- The moving table of a positioning stage. Datum: the plane of the four ball blocks' tops, on the stage's centreline, at the carriage's middle.
- Blocks: centres at ±30 across and ±27.8 along, 27 mm wide, each with four M3 threads on 20 × 20 mm, 3.5 deep.
- On top, a tooling plate takes four M4 screws on 81 × 93 mm.
- A fixed cover, 70 mm wide, runs through above: underside at 17 mm, top at 20, with ribs 6 mm wide at ±31 reaching down to 10. Its screw heads reach 22.2.
- Beneath hangs the nut block, 32 mm wide, its top at −2 mm under a shim 32 mm square and 0.5 thick: M5 threads at ±11.5, 20 and 40 mm toward the free end. It and a switch cam each bring a key 8.94 mm wide, at the middle. The cam's M3 thread is at −40.
- Bumper faces are 385 mm apart; travel at least 250 mm.
- Load: 200 N down; along, 2,375 N at 45 mm above the screw, or 6.1 kN in a crash at 24.5 mm. 300 a year.

The tool must sit above a cover that runs straight through, so the carriage becomes a channel: a 14 mm deck with a 9 mm wing on each side. The wings are 72 mm apart, leaving 1 mm beside the cover, and rise to 27 mm, clear of its screw heads. Grooves 10 × 6 mm in the deck let the cover's ribs pass and leave 8 mm of metal, or 6 mm above the key slot.

At 105 mm long it covers all four blocks. A crash tips it hardest, with 6.1 kN × 24.5 mm = 149 N m, or about 1.35 kN per block, shared by four M3 screws.

It is milled from 6061. Block seats, datum rib and key slot are cut together from below. The left blocks bear on the rib's edge; the right ones have 0.3 mm of room, so the rails aren't forced apart. One 9 mm cross slot squares both nut block and cam. M4 steel inserts go into the wings, because bare aluminium threads would wear with each change of tooling.

CAD program (CadQuery, mm):

```python
"""Carriage."""

import math
import cadquery as cq

PITCH = {2: 0.4, 3: 0.5, 4: 0.7, 5: 0.8, 6: 1.0}
CLEAR = {3: 3.4, 4: 4.5, 5: 5.5}
CBORE = {3: 6, 4: 8, 5: 9}
DRILL_POINT = 140
RAIL_X = 30
BLOCK_W = 27
BLOCK_HOLES = 20
BLOCK_Y = 27.8
CARRIAGE_L, CARRIAGE_W, CARRIAGE_H, WING_W = 105, 90, 27, 9
DECK_H, HEAD_SEAT, NUT_HEAD_SEAT = 14, 7, 8.5
RIB_WAY_W, RIB_WAY_DEEP = 10, 6  # the cover's ribs pass here
RIB_H, RIB_DATUM, RIB_FREE = 1.5, RAIL_X - BLOCK_W / 2, 16.2  # the left blocks bear on the rib
KEY_W = 9
KEY_DEEP = 2
WING_SCREW_X, DECK_SCREW_X = RAIL_X + BLOCK_HOLES / 2, RAIL_X - BLOCK_HOLES / 2
BLOCK_SCREW_Y = [end * BLOCK_Y + way * BLOCK_HOLES / 2 for end in (-1, 1) for way in (-1, 1)]
INSERTS = [(side * 40.5, end * 46.5) for side in (-1, 1) for end in (-1, 1)]
INSERT_D = 6
INSERT_TAP = 10
INSERT_SEAT = 7
INSERT_SINK = 0.9
NUT_BLOCK_W = 32
NUT_BLOCK_L = 56
NUT_FACE = 10  # the nut bears this far beyond the carriage's middle
SHIM_AT = NUT_BLOCK_L - NUT_FACE - NUT_BLOCK_W / 2  # middle of the square foot, from the carriage's toward the free end
SHIM_HOLES = [(side * 11.5, way * 10) for side in (-1, 1) for way in (-1, 1)]
NUT_SCREWS = [(x, y - SHIM_AT) for x, y in SHIM_HOLES]
COVER_RIB_X = CARRIAGE_W / 2 - WING_W - RIB_WAY_W / 2


def turned(*outline):
    """A solid of revolution about z, from its (radius, z) outline."""
    return cq.Workplane("XZ").polyline(outline).close().revolve(360, (0, 0), (0, 1))


def drill_depth(d, thread):
    return thread + 2 * PITCH[d]


def point_length(d):
    return d / 2 / math.tan(math.radians(DRILL_POINT / 2))


def tapped(d, thread):
    """A blind tapped hole that runs down from z = 0, with its tap drill."""
    core, deep = d - PITCH[d], drill_depth(d, thread)
    return turned((0, 0), (d / 2, 0), (d / 2, -thread), (core / 2, -thread), (core / 2, -deep), (0, -deep - point_length(core)))


bottom = cq.Workplane("XY")
key_top = cq.Workplane("XY", origin=(0, 0, KEY_DEEP))
deck = cq.Workplane("XY", origin=(0, 0, DECK_H))
top = cq.Workplane("XY", origin=(0, 0, CARRIAGE_H))

carriage = (
    cq.Workplane("XY")
    .box(CARRIAGE_W, CARRIAGE_L, CARRIAGE_H, centered=(True, True, False))
    # the cover passes between the wings
    .copyWorkplane(top)
    .rect(CARRIAGE_W - 2 * WING_W, CARRIAGE_L)
    .cutBlind(DECK_H - CARRIAGE_H)
    .copyWorkplane(deck)
    .pushPoints([(-COVER_RIB_X, 0), (COVER_RIB_X, 0)])
    .rect(RIB_WAY_W, CARRIAGE_L)
    .cutBlind(-RIB_WAY_DEEP)
    .copyWorkplane(bottom)
    .center((RIB_FREE - RIB_DATUM) / 2, 0)
    .rect(RIB_DATUM + RIB_FREE, CARRIAGE_L)
    .extrude(-RIB_H)
    .copyWorkplane(key_top)
    .rect(CARRIAGE_W, KEY_W)
    .cutBlind(-(KEY_DEEP + RIB_H))
)

carriage = (
    carriage.copyWorkplane(top)
    .pushPoints([(side * WING_SCREW_X, y) for side in (-1, 1) for y in (*BLOCK_SCREW_Y, 0)])
    .cboreHole(CLEAR[3], CBORE[3], CARRIAGE_H - HEAD_SEAT)
    .copyWorkplane(deck)
    .pushPoints([(side * DECK_SCREW_X, y) for side in (-1, 1) for y in BLOCK_SCREW_Y])
    .cboreHole(CLEAR[3], CBORE[3], DECK_H - HEAD_SEAT)
    .copyWorkplane(deck)
    .pushPoints(NUT_SCREWS)
    .cboreHole(CLEAR[5], CBORE[5], DECK_H - NUT_HEAD_SEAT)
)

insert_hole = tapped(INSERT_D, INSERT_TAP)
for x, y in INSERTS:
    carriage = carriage.cut(insert_hole.translate((x, y, CARRIAGE_H)))
carriage = carriage.copyWorkplane(top).pushPoints(INSERTS).hole(INSERT_SEAT, INSERT_SINK)

result = carriage
```
